This part joins a centrifuge rotor's 7075 aluminium body to the drive spindle at 13,000 rpm and 10 N m, and bears -10 to 121 °C, the latter at rest in an autoclave; 300 a year. Heights count up from the body's lower face, flat to 55 mm across: the body's bore is 46 mm from 1 to 7 mm and 40 mm from 9 to 79.3 mm, and at speed grows by 0.05 mm below and 0.03 mm above; the spindle has a 32 mm shank and a 30° included nose from 32 mm across at 48.3 to 22 mm at 67, with teeth for two 5 x 12 mm pins at 61. Above, an M24 x 1.5 nut 13 mm high stops at 82.2 and loads a stainless disc spring of 25.4 mm bore to 2.5 kN against the body, and a knob's stem needs M16 x 1.5 from 70 to 91 and an 18 mm sealing bore above that for an O-ring centred at 95.3. Through the stem an 8 mm tie-down shaft, with a 10 mm long cross pin at 72, runs on into the spindle.

The spindle's cone and the stem's thread rub on it at every use, so the hub is stainless steel 316, turned from bar and passivated.

It must stay centred as the bore grows, so it is a shrink fit, 0.07 mm tight, on two bands 5 mm long. At 121 °C the aluminium outgrows the steel by a further 0.035 mm: the fit stays tight at rest, but at speed the lower band would come loose, so the rotor must cool before a run. A single full-length fit would need a close size over 70 mm; here the 39.6 mm waist between the bands stands clear of the bore. The pins are pressed in flush with that waist, and the body's wall then stops them from leaving.

A 54 x 5 mm flange takes the spring's pull from below: 2.5 kN on the 481 mm² ring outside the body's chamfer is 5 MPa. The nut lands on a 25.2 mm collar, which passes through the spring and fixes its height whatever the torque. A 3 mm relief under the M24 thread lets the tool run out. The sealing bore opens with a lead-in for the O-ring, 0.5 mm wide and 1 mm high.

Below its cone the socket is 32.2 mm across, to clear the spindle's 32 mm shank. The shrink fit closes the socket by some 0.02 mm, so a 32 mm bore would be that much too tight; this one keeps some 0.18 mm clear. The cone fits the nose and runs on 0.4 mm below it to meet the wider bore.

CAD program (FreeCAD, mm):

```python
"""Hub. Heights here are 26 mm more than in the brief: the body's lower face is at z = UNDER_Z."""

import math
import FreeCAD as App
import Part
from FreeCAD import Vector

BOSS_Z = 108
UNDER_Z = 26
HUB_BORE, HUB_PILOT, HUB_PRESS, BAND = 40, 46, 0.07, 5  # a shrink fit at each end of the bore, which stays tight as the bore grows at speed
HUB_TOP, HUB_NECK_D = 124, 22
FLANGE_D, FLANGE_H, WAIST_D, COLLAR_D = 54, 5, 39.6, 25.2  # the body stands on the flange, the nut is tightened on the collar
HUB_FOOT = UNDER_Z - FLANGE_H
SOCKET_D, SOCKET_END_D, SOCKET_Z, SOCKET_ANGLE = 32.2, 22, 93, 15  # seat for the centrifuge's own spindle nose, clear of its 32 shank
FINE, RELIEF = 1.5, 3  # pitch of M24 and M16, thread relief of M24
NUT_THREAD, STEM_THREAD, STEM_THREAD_Z = 24, 16, 96
GLAND_D, GLAND_Z = 18, 117
DRIVE_PIN, DRIVE_PIN_Z = (5, 12), 87  # pressed in flush with the hub's waist
NUT_H = 13
NUT_GAP = 0.2
NUT_Z = BOSS_Z + NUT_GAP
HUB_SPRING = (50, 25.4, 2, 2.9)  # DIN 2093 B 50 in stainless, pressed from 3.4 to 2.9 high by the seated nut: 2.5 kN
WELL_Z = NUT_Z - HUB_SPRING[3]


def section(*corners):
    """Half section of a round piece, from corners (r, z) or, at a square corner, (r, z, radius)."""
    points = [Vector(c[0], 0, c[1]) for c in corners]
    edges = []
    start = points[-1]
    for i, corner in enumerate(corners):
        p = points[i]
        if len(corner) == 3:
            radius = corner[2]
            back = (points[i - 1] - p).normalize()
            ahead = (points[(i + 1) % len(points)] - p).normalize()
            a, b = p + back * radius, p + ahead * radius
            middle = p + (back + ahead) * (radius * (1 - math.sqrt(0.5)))
            edges.append(Part.LineSegment(start, a).toShape())
            edges.append(Part.Arc(a, middle, b).toShape())
            start = b
        else:
            edges.append(Part.LineSegment(start, p).toShape())
            start = p
    return Part.Face(Part.Wire(edges))


seat, pilot, waist, collar = (HUB_BORE + HUB_PRESS) / 2, (HUB_PILOT + HUB_PRESS) / 2, WAIST_D / 2, COLLAR_D / 2
outer, inner, core, gland = NUT_THREAD / 2, STEM_THREAD / 2, (STEM_THREAD - FINE) / 2, GLAND_D / 2
socket, end, neck, flange = SOCKET_D / 2, SOCKET_END_D / 2, HUB_NECK_D / 2, FLANGE_D / 2
shoulder, nut_top = WELL_Z - 0.3, NUT_Z + NUT_H

hub = section(
    (socket + 2, HUB_FOOT), (flange, HUB_FOOT, 2), (flange, UNDER_Z), (pilot, UNDER_Z), (pilot, UNDER_Z + BAND), (waist, UNDER_Z + BAND + 3),
    (waist, shoulder - BAND - 2), (seat, shoulder - BAND - 1), (seat, shoulder - 1), (seat - 0.3, shoulder), (collar, shoulder), (collar, NUT_Z),
    (neck, NUT_Z), (neck, NUT_Z + RELIEF), (outer, NUT_Z + RELIEF + 1), (outer, nut_top - 1.5), (neck, nut_top - 0.5),
    (neck, HUB_TOP, 0.5), (gland + 0.5, HUB_TOP), (gland, HUB_TOP - 1), (gland, GLAND_Z), (inner, GLAND_Z),
    (inner, STEM_THREAD_Z), (core, STEM_THREAD_Z), (core, SOCKET_Z), (end, SOCKET_Z),
    (socket, SOCKET_Z - (socket - end) / math.tan(math.radians(SOCKET_ANGLE))), (socket, HUB_FOOT + 2),
).revolve(Vector(0, 0, 0), Vector(0, 0, 1), 360)
hub = hub.cut(Part.makeCylinder(DRIVE_PIN[0] / 2, FLANGE_D, Vector(-FLANGE_D / 2, 0, DRIVE_PIN_Z), Vector(1, 0, 0)))

result = hub
Part.show(result)
```
